Joins an exercise bike's seat tube to its rear floor base. Sizes are in mm, x forward from the rear base's centre, z up from the floor.

- Below: a steel plate, level at z = 64, flat from x = -20 to 20, then curving down at an outer radius of 18.
- Above: the rear face of a 45 mm square steel tube that leans back 15 degrees; the joint is centred near x = 172, z = 321.
- From the front, a 40 wide x 20 high tube is welded on near x = 36, z = 88.
- Plastic covers seat on both sides at x = 14, z = 88, on faces 38 apart, each with a 4.8 tapping screw.
- Load: up to 1,500 N upward from the base, from a 120 kg rider and the bike's own weight.
- Indoors, with sweat; it is welded into a frame that is then powder coated.
- 4,000 a year.

If the front tube is taken to carry nothing, 1,500 N acts 172 mm from the seat tube and bends the arch with 258 Nm. A 38 mm square tube with a 2 mm wall has a section modulus of about 3,160 mm³, so it sees 82 MPa. Mild steel S235 is enough, and it welds readily. The 38 mm width also gives the covers their two seats.

The tube is rolled to a radius of 874 mm, 23 times its depth, so the walls stay flat. The curve brings it down at 67 degrees and shortens its footprint to 41 mm, against 45 mm for a straight tube. The front wall still stands about 4 mm past the plate's flat, where the weld fills a gap of half a millimetre.

Both ends are milled to their neighbours after rolling. Two 3.8 mm cross holes vent the tube during welding and hold it down for milling. The lower one then takes the cover screws.

The model, in OpenSCAD:

```openscad
// Rear arch, drawn in the side view: X forward from the rear base's centre, Y up from the floor, Z across from the bike's middle.

$fn = 96;
ARCH_FN = 1440;

BASE_Z = 46;
BASE_H = 30;
TUBE_R = 3;
PLATE_T = 3;
DECK = BASE_Z + BASE_H / 2 + PLATE_T;
SEAT_RAKE = 15;
SEAT = [94, 700];
POST = 38;
SOCKET = 45;
REAR_ARCH = [808, -278];
REAR_ARCH_R = 874;
REAR_ARCH_WALL = 2;
REAR_ARCH_START = 157.8;
REAR_ARCH_END = 135.6;
VENT_D = 3.8;

function polar(centre, r, angle) = centre + r * [cos(angle), sin(angle)];

REAR_ARCH_HOLES = [[14, 88], polar(REAR_ARCH, REAR_ARCH_R, 140)];

bore = POST - 2 * REAR_ARCH_WALL;

module oblong(w, h, r) {
    offset(r = r, $fn = 96)
        square([w - 2 * r, h - 2 * r], center = true);
}

module bent(centre, r, start, end) {
    translate(centre)
        rotate(end)
            rotate_extrude(angle = start - end, $fn = ARCH_FN)
                translate([r, 0])
                    children();
}

module tube() {
    bent(REAR_ARCH, REAR_ARCH_R, REAR_ARCH_START, REAR_ARCH_END)
        difference() {
            oblong(POST, POST, TUBE_R);
            oblong(bore, bore, TUBE_R - REAR_ARCH_WALL);
        }
}

module beyond_seat() {
    translate(SEAT)
        rotate(SEAT_RAKE)
            translate([-SOCKET / 2, -500, -500])
                cube([100, 1000, 1000]);
}

module below_deck() {
    translate([-500, DECK - 100, -500])
        cube([1000, 100, 1000]);
}

module holes() {
    for (p = REAR_ARCH_HOLES)
        translate(p)
            cylinder(d = VENT_D, h = 2 * POST, center = true);
}

difference() {
    tube();

    // ends trimmed at the seat socket and at the deck
    beyond_seat();
    below_deck();

    holes();
}
```
